A drone's camera films outdoors, often with the sun just out of the picture. It needs shade round its lens, and the lens needs protection from knocks.

Datum: centre of the camera's front face, z along the view.

- Lens barrel: 27 mm across, standing 10 mm out of the face.
- Glass: 16 mm across, at z 8 mm. The barrel's rim lets light in up to 45° off the axis, and none of that may be cut off.
- M2 threads lie behind the face on a 28 mm square; heads are 3.8 mm across, turned from the front.
- The face is 44 mm wide and 52 high; stay within it.
- A clip-on filter of up to 20 g sits at the front.
- The whole camera is balanced on a gimbal, so weight far forward hurts.
- 50 a year.

Shade asks for length and balance asks for little mass, so this is a thin square tube: 36 mm outside, 15.5 long, with 1.5 mm walls. It is printed in PA12, which also takes a knock. Its finish is orange on the outside only: sun on orange inner walls ahead of the barrel would scatter orange light onto the glass. So the walls and the floor inside are sprayed matt black from the mouth, with the outside masked, before the hood is fitted. A coat of 0.05 mm adds less than 0.2 g.

The length comes from the view. Light at 45° from the edge of the glass has spread to a radius of 8 + 7.5 = 15.5 mm at the mouth. The inside is 16.5 mm from the axis to each flat, so 1 mm is left. The mouth stands 5.5 mm ahead of the barrel, which keeps a flat surface off the lens.

A square suits the screws. Their heads reach 15.9 mm from the middle and fit inside the corners, where a key reaches them from the front. They clamp a 2 mm floor with a 27.6 mm hole for the barrel. At the foot a round collar, 38 mm across and 5 high, stands 1 mm out of the middle of each side.

CAD program (CadQuery, mm):

```python
"""Lens hood."""

import cadquery as cq

M2_CLEAR = 2.3
PLAY = 0.3
CAMERA_WALL = 2
HOOD = 36
HOOD_L = 15.5
HOOD_WALL = 1.5
HOOD_COLLAR = (38, 5)
LENS_D = 27
MODULE_PITCH = 28

part = cq.Workplane("XY").rect(HOOD, HOOD).extrude(HOOD_L).edges("|Z").fillet(1.2)
part = part.union(cq.Workplane("XY").circle(HOOD_COLLAR[0] / 2).extrude(HOOD_COLLAR[1]))

r = HOOD / 2 - HOOD_WALL
# walls and floor are painted matt black in here
part = part.cut(cq.Workplane("XY", origin=(0, 0, CAMERA_WALL)).rect(2 * r, 2 * r).extrude(HOOD_L - CAMERA_WALL))

lens = cq.Workplane("XY").circle(LENS_D / 2 + PLAY).extrude(HOOD_L)
screws = cq.Workplane("XY").rarray(MODULE_PITCH, MODULE_PITCH, 2, 2).circle(M2_CLEAR / 2).extrude(HOOD_L)
part = part.cut(lens).cut(screws)

result = part
```
